Between a gearbox and a wheel axle we need a floating middle piece that passes torque but no side force. The two shafts may be 0.4 mm out of line and tilted by 1°.

Each shaft end carries two lugs, 5 mm wide and 4 mm high, reaching from 7.5 to 12 mm off the axis. One pair stands at right angles to the other. The two faces that the lugs rise from are 4.5 mm apart. An 8 mm shaft runs right through the middle. The housing's bore is 25 mm.

Torque is 2.3 N m steady and 4 N m peak, reversing often, at up to 166 rpm. The piece slides a little under load at every turn. Lithium grease is packed in at assembly and not renewed. We build 800 a year.

It slides on steel lugs under load, so it should be a bearing metal that is also strong in thin webs. I use 4 mm phosphor bronze sheet, laser-cut and tumbled to take the burr off the sliding faces. In a space of 4.5 it floats by 0.5, which allows the tilt.

Four equal slots, 5.2 wide, take both pairs of lugs, so it cannot go in the wrong way. The slots start 6.3 from the centre and the lugs' inner corners lie 7.1 out. Under torque the disc turns through its play of 0.1 a side until the lugs bear on the slots' sides, and a lug's inner corner then meets the slot's corner radius after 0.52, which covers the offset of 0.4. Slots from 6.5 would leave just over 0.4 while each lug stands in the middle of its slot, but only 0.32 under torque, and so miss the 0.4 by 0.08. The outside is 24. The bore of 9 clears the shaft by 0.5.

That leaves webs of 1.8 between bore and slots, too thin for acetal. The mean pressure on a lug is low, 205 N over about 4.5 × 3.75, or 12 MPa, but it gathers at the slot's edges. The inner corners have a radius of 0.4. Wear there, and the full offset under load, need an endurance run.

The model, in CadQuery:

```python
"""Coupling disc. Slides one way on the hub's lugs and the other way on the axle's, so that no side load reaches the gearbox."""

import cadquery as cq

COUPLING_D = 24
LUG_H = 4
DISC_BORE = 9
SLOT_W = 5.2
SLOT_FLOOR = 6.3
SLOT_CORNER = 0.4

slots = (
    cq.Workplane("XY")
    .polarArray(SLOT_FLOOR + COUPLING_D / 4, 0, 360, 4)
    .rect(COUPLING_D / 2, SLOT_W)
    .extrude(LUG_H)
    .edges("|Z")
    .fillet(SLOT_CORNER)
)

disc = (
    cq.Workplane("XY")
    .circle(COUPLING_D / 2)
    .circle(DISC_BORE / 2)
    .extrude(LUG_H)
    .cut(slots)
)

result = disc
```
